Each driven wheel of a serving robot hangs on a swing arm. Design the shaft on which that arm rocks.

- The arm is 29 mm wide, with a bore of 12.03 mm. It must turn together with the shaft; a 4 mm spring pin crosses the arm at its middle, square to the bore.
- On each side of the arm sits a PTFE-lined bronze bush, bore 12.06 mm, reaching from 15 to 22 mm from the arm's middle.
- The shaft is pushed in from the side after the arm is in place.
- Movement: 5.5 degrees each way, at every unevenness of the floor.
- The wheel's load acts 49 mm outside the arm's middle: 172 N in normal running, 785 N if the whole robot stands on one wheel.
- The axle lies 100 mm behind the shaft. A spring 148 mm behind the shaft and, at the end of the upward travel, a bump stop above the axle press down on the arm, both on its middle line.
- The place is close to mopped floors, and no one will grease it.

The bushes fix the running diameter, so I use 12 mm bright bar to h9 as it comes and turn only the ends. Stainless 420 stands mop water without a plating, which would change the fit in the bushes.

The length is 48 mm. The bushes' outer ends are 44 mm apart, so 2 mm stands out at each end. The 1 mm chamfers, which lead the shaft through arm and bushes, then lie outside the bearing length.

One 4 mm hole through the middle takes the spring pin. It makes the arm carry the shaft round, so that all the rocking happens in the bushes and none in the arm's bore. The pin also keeps the shaft from wandering sideways, so there are no grooves or clips.

At 785 N the arm lies against its bump stop. The stop and the spring take nearly all of the load itself, and the bushes are left with its tilting moment: their middles, 37 mm apart, see 785 x 49/37 = 1,040 N each, or 12 MPa on 12 x 7 mm. In normal running it is about 3 MPa.

The part in FreeCAD (millimetres):

```python
"""Pivot shaft. Bright bar, h9. It turns with its arm in the two bushes of a pivot bracket."""

import FreeCAD as App
import Part
from FreeCAD import Vector

PIVOT_D = 12
CROSS_PIN_D = 4
CHANNEL = (40, 35, 4, 60)  # pivot bracket, a length of channel: width, height, wall, length

SHAFT_L, SHAFT_CHAMFER = CHANNEL[0] + 8, 1

shaft = Part.makeCylinder(PIVOT_D / 2, SHAFT_L, Vector(0, 0, -SHAFT_L / 2))
shaft = shaft.makeChamfer(SHAFT_CHAMFER, [e for e in shaft.Edges if isinstance(e.Curve, Part.Circle)])
shaft = shaft.cut(Part.makeCylinder(CROSS_PIN_D / 2, 2 * PIVOT_D, Vector(0, -PIVOT_D, 0), Vector(0, 1, 0)))

result = shaft
Part.show(result)
```
